A toddler's toy robot plays a sound when its chest is pressed. This button carries the loudspeaker. Distances run inward from the seat, the inner face of the chest shell round the opening.

- Opening: 28.6 mm diameter; the ring round it ends 3.2 mm in front of the seat. Behind the seat there is room for 31.8 mm diameter.
- Speaker: 20 mm diameter, 4 mm deep, rim 1.6 mm wide. Its front lies level with the seat, and its magnet pushes a switch that closes within 1 mm and returns the button.
- Circuit board: from 10 to 11.6 mm, 26 mm high, with a notch 2.8 wide and 2.2 deep in the middle of its top and bottom edges.
- Stop faces: at 17.3 mm, 7 mm wide, from 13.4 to 14.9 mm above and below the axis. Travel 1.4 mm.
- A 110 N push must bypass board and switch. The button must not turn or pull out.
- 60,000 a year.

The push has to reach the stop faces without touching the board, so two legs run past the board's edges and end 15.9 mm behind the seat, 1.4 mm short of the stops. Their end flanges are 7 x 1.5 mm: 110 N over both is 5 MPa, and 10 MPa if one leg takes it all. A web on each leg runs in the board's notch with about 0.3 mm a side and keeps the button from turning.

ABS, injection moulded along the axis, gives cap, speaker seat and legs in one piece. The cap stands 4.5 mm proud of the ring, so 3.1 mm still shows when pressed. A 31.2 mm flange behind the opening holds it in. One side of the flange is cut flat, so that the gate's scar clears the shell.

The speaker drops into a 20.2 mm recess. Four 2.2 mm holes with soft mouths let the sound out, and pockets between seat and rim thin the wall.

The model, in CadQuery:

```python
"""Chest button. Along y as it sits in the torso, +y inward and z up; the seat lies at y = -36.3. It carries the speaker."""

import math
import cadquery as cq

CHEST_BUTTON_R = 14
CHEST_BUTTON_Y = -44
SOUND_HOLE_D, SOUND_HOLE_R = 2.2, 5.4
PRESS, CAP_SEAT_Y, CAP_BACK_Y, CAP_FLANGE_R, CAP_WALL = 1.4, -36.3, -34.5, 15.6, 2
CAP_FLAT = 15  # a flat on the flange keeps the gate's scar off the torso
SPEAKER_D = 20
SPEAKER_RIM = 1.6
SPEAKER_Y = -36.3
STOP_Y, STOP_W, STOP_Z = -19, 7, (13.4, 14.9)  # two legs of the button pass the board and meet the stop faces, which lie here


def both_ways(half):
    """The whole of a symmetric outline."""
    return [*half, *((-u, v) for u, v in reversed(half))]


def turned(profile, at=(0, 0, 0)):
    """A body of revolution from corners (radius, place along y, rounding if any)."""
    outline = cq.Workplane("ZY", origin=at).moveTo(*profile[0][:2])
    for before, corner, after in zip(profile, profile[1:], profile[2:] + profile[:1]):
        if len(corner) > 2:
            spot = cq.Vector(*corner[:2])
            a = (spot - cq.Vector(*before[:2])).normalized()
            b = (cq.Vector(*after[:2]) - spot).normalized()
            cut = corner[2] * math.tan(a.getAngle(b) / 2)
            start, end = spot - a * cut, spot + b * cut
            outline = outline.lineTo(start.x, start.y).tangentArcPoint((end.x, end.y), relative=False)
        else:
            outline = outline.lineTo(*corner)
    return outline.close().revolve(360, (0, 0), (0, 1))


def chest_button_skin():
    r, y = CHEST_BUTTON_R, CHEST_BUTTON_Y
    cap = turned([(0, y), (5, y + 0.1, 30), (9.6, y + 0.9, 2), (11, y + 0.7, 2), (r - 0.1, y + 1.1, 1.8), (r + 0.1, CAP_SEAT_Y), (CAP_FLANGE_R - 0.03, CAP_SEAT_Y), (CAP_FLANGE_R, CAP_BACK_Y), (0, CAP_BACK_Y)])
    flat = cq.Plane(origin=(CAP_FLAT, CAP_BACK_Y, 0), xDir=(0, 0, 1), normal=(1, -0.02, 0))
    return cap.cut(cq.Workplane(flat).rect(40, 40).extrude(5))


def leg_outline(grow=0.0):
    near, far = STOP_Z
    return both_ways([(1 + grow, 11.2 - grow), (1 + grow, near - grow), (STOP_W / 2 + grow, near - grow), (STOP_W / 2 + grow, far + grow)])


r, roof, back = CHEST_BUTTON_R - CAP_WALL, CHEST_BUTTON_Y + CAP_WALL + 0.5, CAP_BACK_Y
seat = SPEAKER_D / 2 - SPEAKER_RIM
button = chest_button_skin().cut(
    turned([(0, roof), (seat - 0.1, roof), (seat, SPEAKER_Y), (SPEAKER_D / 2 + 0.1, SPEAKER_Y), (SPEAKER_D / 2 + 0.15, SPEAKER_Y + 1.2), (SPEAKER_D / 2 + 0.6, back), (0, back)])
)

# pockets between the speaker's seat and the rim
depth = back - roof
inset = depth * math.tan(math.radians(1))
low, high = 1.3 + inset, 20 - inset
quarter = (
    cq.Workplane("XZ", origin=(0, back, 0))
    .polyline([(1.3, 1.3), (20, 1.3), (20, 20), (1.3, 20)]).close()
    .workplane(offset=depth)
    .polyline([(low, low), (high, low), (high, high), (low, high)]).close()
    .loft(ruled=True)
)
pocket = turned([(seat + 1.8, roof + 0.6), (r, roof + 0.6), (r + 0.2, back), (seat + 1.65, back)]).intersect(quarter)
for k in range(4):
    button = button.cut(pocket.rotate((0, 0, 0), (0, 1, 0), 90 * k))

# the legs that stop it; their webs run in the board's notches, against turning
tip = STOP_Y - PRESS
leg = (
    cq.Workplane("XZ", origin=(0, tip, 0))
    .polyline(leg_outline()).close()
    .workplane(offset=tip - back)
    .polyline(leg_outline((tip - back) * math.tan(math.radians(0.6)))).close()
    .loft(ruled=True)
)
button = button.union(leg).union(leg.mirror("XY"))

# four sound holes with soft mouths
hole_r = SOUND_HOLE_D / 2
for x, z in ((SOUND_HOLE_R, 0), (0, SOUND_HOLE_R), (-SOUND_HOLE_R, 0), (0, -SOUND_HOLE_R)):
    button = button.cut(
        turned([(0, -46), (hole_r + 1.6, -46), (hole_r, CHEST_BUTTON_Y + 1.1), (hole_r, roof), (0, roof)], (x, 0, z))
    )

result = button
```
